Every other piece of a pool cleaner's head hangs on this barrel, which leans 50° from the floor. Measured up its axis from a level flange, it must take: at 0, a soft foot's groove, 3.7 mm high, 117 mm wide and 121.5 mm long; inside, from below, a valve sleeve 72.8 mm across at 0, narrowing by 0.068 mm a mm or more to 198 mm, then a 52.4 mm neck to 218 mm, held by two sprung side buttons between -2 and 26 mm; outside, from above, a shroud from 45 to 202 mm with a bore of 78.3 mm less 0.068 mm a mm, which must not turn; and above that a nut with a 60 x 4 mm thread of two turns and a 58 x 2 mm O-ring; and on the barrel's own top rim, at 219 mm, the 56.4 mm flange of the hose's swivel seat. The hose pulls with 100 N, and knocks of 100 N come sideways at 368 mm, in chlorinated water; 50,000 a year.

The barrel is an ABS injection moulding, stiff and drawn along its axis. The cone that sleeve and shroud call for also frees the long core.

The wall is 3.6 mm at the flange and 2.4 mm under the shroud, which rests on the step at 45 mm. A key 3.6 mm wide and 3 mm high clocks it. The sideways knock bends the barrel by about 36 N m near the flange; with the two windows cut out, that is some 4 MPa.

Each window has a square ledge on its sill, on which a button catches. A ramp in the mouth below it presses the button in on the way. The flange's lower edge is chamfered by 1.5 mm, where the foot is stretched over it. The thread is a ridge 0.92 mm high, formed by slides like the windows, with a plain neck under it for the O-ring.

The model, in CadQuery:

```python
"""Body."""

import math
import cadquery as cq

LEAN = 50  # the tube's angle from the floor
AXIS_Z = 36  # height above the floor of the origin, which lies on the tube's axis within the flange
TUBE = cq.Location((0, 0, AXIS_Z), (0, 1, 0), 90 - LEAN)
FLOOR = cq.Plane(TUBE.inverse)  # the floor, as the pieces on the tube see it
PLAY = 0.3  # between mouldings that slide into each other
BUMPER = [(-66.5, 26.5), (-26, 67.5), (26, 67.5), (73, 35)]  # half of the outline
FLANGE_Z, FLANGE_TOP, FLANGE_INSET = 34.5, 38.2, 9  # the body's flange lies 4.5 deep in a groove of the bumper
FLANGE_ROUND, FLANGE_LEAD = 6, 1.5  # its corners are round, and flange and lip have a lead-in
CONE = 0.034  # barrel, thread, shroud and cartridge narrow by this much a mm; their radii are given at z = 0
BARREL_R = 40.2
BARREL_SEAT_R, BARREL_BORE_R = 39, 36.6
BARREL_START, SHROUD_Z, NUT_Z = -45, 45, 202
NECK_TOP, BODY_NECK_BORE_R = 219, 26.5
THREAD_R, THREAD_PITCH, THREAD_TURNS, THREAD_Z = 37, 4, 2, 208.5  # a moulded thread like a jar's, 60 across where it starts
THREAD_DEPTH = 0.92
THREAD_CREST = 0.9
THREAD_FLANK = 30
LOCK_Z = 203.2
LOCK_ROOM = 1.7
KEY_WIDTH, KEY_HEIGHT, KEY_LENGTH, KEY_TAPER = 3.6, 3, 30, 0.01  # clocks the shroud, in a covered keyway under the barrel
WINDOW = [(14, 15.4), (11, 21), (5, 26), (-3, 25), (-9.5, 15), (-12, 4), (-12.1, -2)]
WINDOW_LEDGE = (-6.7, -2)  # the sill's square end, on which the button catches
MOUTH_FLARE, MOUTH_Z = 0.7, -28  # leads the cartridge in
BUTTON_LEAD, BUTTON_LEAD_R = 3.2, 42  # a ramp under each window presses its button in: depth, half length of its oval


def cone(radius, z):
    """The point at z of a half section that narrows like the barrel."""
    return radius - CONE * z, z


def turned(*points):
    """A solid of revolution about the tube's axis, from its half section."""
    return cq.Workplane("XZ").polyline(points).close().revolve(360, (0, 0, 0), (0, 1, 0))


def key():
    """The key on the barrel."""
    sections = []
    for z in (SHROUD_Z - 20, SHROUD_Z + KEY_LENGTH):
        root, top, half = cone(BARREL_BORE_R + 1, z)[0], cone(BARREL_SEAT_R + KEY_HEIGHT, z)[0], KEY_WIDTH / 2 - KEY_TAPER * (z - SHROUD_Z)
        corners = [(root, -half, z), (top, -half, z), (top, half, z), (root, half, z)]
        sections.append(cq.Wire.makePolygon([cq.Vector(*corner) for corner in corners], close=True))
    return cq.Workplane(obj=cq.Solid.makeLoft(sections, True))


def thread(crest, way, z):
    """A right-hand ridge that starts at this height, with its root outside (way 1) or inside (way -1) of its crest."""
    depth = THREAD_DEPTH + 0.4
    root, half = crest + way * depth, THREAD_CREST / 2 + depth * math.tan(math.radians(THREAD_FLANK))
    path = cq.Wire.makeHelix(THREAD_PITCH, THREAD_PITCH * THREAD_TURNS / math.cos(CONE), cone(crest, z)[0],
                             center=cq.Vector(0, 0, z), angle=-math.degrees(CONE))
    return (
        cq.Workplane("XZ")
        .polyline([cone(crest, z - THREAD_CREST / 2), cone(root, z - half), cone(root, z + half), cone(crest, z + THREAD_CREST / 2)])
        .close()
        .sweep(path, isFrenet=True)
    )


def button_leads():
    """The oval funnel in the flange, which cuts a ramp into each side of the mouth."""
    slope = math.tan(math.radians(LEAN))
    return (
        cq.Workplane(FLOOR)
        .workplane(offset=FLANGE_Z)
        .moveTo((FLANGE_Z - AXIS_Z) / slope, 0)
        .ellipse(BUTTON_LEAD_R, BARREL_BORE_R + BUTTON_LEAD)
        .workplane(offset=FLANGE_TOP - FLANGE_Z)
        .moveTo((FLANGE_TOP - AXIS_Z) / slope, 0)
        .ellipse(BUTTON_LEAD_R, BARREL_BORE_R - PLAY)
        .loft(ruled=True)
    )


root_r = THREAD_R - THREAD_DEPTH
flange = (
    cq.Workplane(FLOOR)
    .workplane(offset=FLANGE_Z)
    .polyline([(x, -y) for x, y in BUMPER] + BUMPER[::-1])
    .close()
    .offset2D(-FLANGE_INSET, "intersection")
    .extrude(FLANGE_TOP - FLANGE_Z)
    .edges(cq.selectors.ParallelDirSelector(FLOOR.zDir))
    .fillet(FLANGE_ROUND)
    .faces(cq.selectors.DirectionMinMaxSelector(FLOOR.zDir, False))
    .edges()
    .chamfer(FLANGE_LEAD)
)

barrel = turned(
    (0, BARREL_START), cone(BARREL_R, BARREL_START), cone(BARREL_R, SHROUD_Z), cone(BARREL_SEAT_R, SHROUD_Z), cone(BARREL_SEAT_R, NUT_Z - 1),
    cone(root_r + LOCK_ROOM - PLAY, NUT_Z), cone(root_r + LOCK_ROOM - PLAY, LOCK_Z - 0.2), cone(root_r, LOCK_Z), cone(root_r, NECK_TOP - 0.6),
    cone(root_r - 0.6, NECK_TOP), (0, NECK_TOP),
)
below = cq.Workplane(FLOOR).workplane(offset=FLANGE_Z + 2 * FLANGE_LEAD).rect(300, 300).extrude(-150)
bore = turned(
    (0, BARREL_START), cone(BARREL_BORE_R + MOUTH_FLARE, BARREL_START), cone(BARREL_BORE_R + MOUTH_FLARE, MOUTH_Z - 2),
    cone(BARREL_BORE_R, MOUTH_Z), cone(BARREL_BORE_R, NUT_Z - 5), (BODY_NECK_BORE_R + 0.2, NUT_Z - 2),
    (BODY_NECK_BORE_R, NECK_TOP), (0, NECK_TOP),
)
# The windows that the cartridge's buttons catch in
windows = cq.Workplane("XZ").spline(WINDOW).lineTo(*WINDOW_LEDGE).close().extrude(45, both=True)

body = (
    barrel
    .union(thread(THREAD_R, -1, THREAD_Z))
    .union(key())
    .cut(below)
    .union(flange)
    .cut(bore)
    .cut(button_leads())
    .cut(windows)
)

result = body
```
